Two metal halves of an optical module's case meet at a long seam that would leak radio noise from 10 Gb/s circuits. A conductive seal is wanted for the front stretch on each side.

- The lower half has a straight groove 0.85 mm wide at its mouth, 0.55 mm deep and 31.7 mm long, with 2 degrees of draft.
- The upper half is flat and meets the lower metal to metal. It covers the groove but for the innermost 0.1 mm of its width.
- Beside the latch, from 13.8 to 21.9 mm behind the groove's front end, the upper half ends flush with the groove's outer edge. Over the last 2.8 mm of this a slot as deep as the groove takes away the groove's outer wall. A tab of the latch slides in it, 0.02 mm beyond the groove's edge.
- M1.6 screws near the ends pull the halves together, so the seal must yield easily and never hold the seam open.
- Both faces are nickel plated.
- Case temperature 0 to 70 °C.
- Two a module: 200,000 a year.

Silver-filled silicone conducts, stays soft over the temperature range and can be bought as extruded cord. A straight groove then needs only a cut length, with no mould.

The cord is 0.7 mm in diameter. The closed groove is 0.55 deep, so it is squeezed by 0.15, or 21%, which keeps it pressed on both plated faces.

Rubber changes shape but hardly its volume, so the groove must have room for it. The cord's section is 0.385 mm² and the groove's about 0.46, so it is some 84% full when shut and the metal faces can meet.

Where the latch's slot takes the outer wall away, only the squeeze holds the cord. Squeezed, it is about 0.82 wide, so in the middle of the groove it stays just within the 0.85, but under 0.04 from the latch's tab. It is therefore laid against the inner wall, but that gains only about 0.01. Cord bought to ±0.05 may be 0.75 thick. It still fits the groove, but squeezes to 0.92 wide, reaches some 0.08 beyond the groove's edge and rubs on the tab. As drawn, then, the tab is too close: its near corner must be bevelled back to stand 0.1 beyond the edge.

It is cut 31.5 long, which leaves 0.1 at each end of the groove.

CAD program (CadQuery, mm):

```python
"""Front seam gasket. Conductive silicone cord that shuts the seam between shell and cover, as cut."""

import cadquery as cq

CORD_D = 0.7
CORD_L = (31.5, 11)
length = CORD_L[0]

cord = cq.Workplane("XY").circle(CORD_D / 2).extrude(length)

result = cord
```
